Turning either of two knobs must raise or lower a microscope head through a brass rack of module 0.6, 10 mm wide, whose pitch line lies 5.4 mm from the shaft's axis. Measured from the rack's middle, 8 mm bushes support the shaft from 6.5 to 31.5 mm on both sides; they are pressed into 13 mm holes, through which the shaft is put in. The far knob covers 31 to 60.3 mm, has a bore that starts at 33.7 mm with a flat 3.05 mm from the axis, and is held by an M4 screw in the shaft's end. The near knob carries an M8 lock nut, at 53.5 to 62.7 mm, that runs along the shaft to set the drag. The rack pulls with 35 N, and a hard turn against the stop gives 1 N m. Make 2,000 a year.

A pitch radius of 5.4 mm at module 0.6 means 18 teeth. One turn moves the head π × 10.8 = 34 mm. The root circle is 9.3 mm, larger than the 7.95 mm shaft, so teeth and shaft are one piece and the hob runs out freely at both ends. The tip circle is 12 mm and passes through the 13 mm holes.

The shaft is turned from free-cutting steel bar, flatted, hobbed and blackened. At the stop the teeth see 1/0.0054 = 185 N, which makes about 185/(10 × 0.6 × 0.31) = 100 MPa at the root, well within this steel.

The teeth are 12 mm wide, which covers the rack and leaves 0.5 mm to each bush, so the bushes also place the shaft endwise. The far end has a flat 3 mm from the axis and an M4 thread. At the near end the M8 thread runs from 51 to 64 mm, so the nut can move both ways.

The part in CadQuery (millimetres):

```python
"""Pinion shaft."""

from math import acos, cos, degrees, pi, radians, sin, tan
import cadquery as cq

FIT = 0.05  # running clearance, taken off the shaft
PITCH = {2: 0.4, 2.5: 0.45, 3: 0.5, 4: 0.7, 5: 0.8, 6: 1, 8: 1.25, 10: 1.5}
PINION_M = 0.6
PINION_TEETH = 18
PINION_D = 8
KNOB_Y = 31
DISH_Z = 31.5
KNOB_CEILING = DISH_Z - 2.2
TENSION_THREAD = (-64, -51)
PINION_END = KNOB_Y + KNOB_CEILING


def polar(radius, angle):
    return radius * cos(radians(angle)), radius * sin(radians(angle))


def turned(*outline):
    """Revolves an outline of (radius, z) about Z."""
    return cq.Workplane("XZ").polyline(outline).close().revolve(360, (0, 0, 0), (0, 1, 0))


def tapped(body, size, depth):
    """A blind tapped hole, drilled three pitches deeper than its thread."""
    drill = round(size - PITCH[size], 2)
    return (
        body.faces(">Z")
        .workplane(origin=(0, 0, PINION_END))
        .cboreHole(drill, size, depth, depth + 3 * PITCH[size])
    )


def gear_outline(module, teeth):
    """Involute teeth of 20 degrees with a little backlash; one stands on +X."""
    pitch, pressure = module * teeth / 2, radians(20)
    base, root, tip = pitch * cos(pressure), pitch - 1.25 * module, pitch + module
    roll = lambda r: tan(acos(min(base / r, 1))) - acos(min(base / r, 1))
    half = lambda r: degrees(pi / 2 / teeth - 0.03 / pitch + roll(pitch) - roll(r))
    middle = pitch - module / 4
    gear = cq.Workplane("XY").moveTo(*polar(root, -half(root)))
    for k in range(teeth):
        a = 360 * k / teeth
        gear = (
            gear.threePointArc(polar(middle, a - half(middle)), polar(tip, a - half(tip)))
            .threePointArc(polar(tip, a), polar(tip, a + half(tip)))
            .threePointArc(polar(middle, a + half(middle)), polar(root, a + half(root)))
            .threePointArc(polar(root, a + 180 / teeth), polar(root, a + 360 / teeth - half(root)))
        )
    return gear.close()


r, near = (PINION_D - FIT) / 2, TENSION_THREAD[0]
shaft = turned(
    (0, near), (r - 0.8, near), (r, near + 0.8), (r, PINION_END - 0.5), (r - 0.5, PINION_END), (0, PINION_END)
)
shaft = shaft.union(gear_outline(PINION_M, PINION_TEETH).extrude(6, both=True))
# the far knob's flat
shaft = shaft.cut(cq.Workplane("XY").box(10, 10, 30).translate((8, 0, KNOB_Y + 17)))
shaft = tapped(shaft, 4, 9)

result = shaft
```
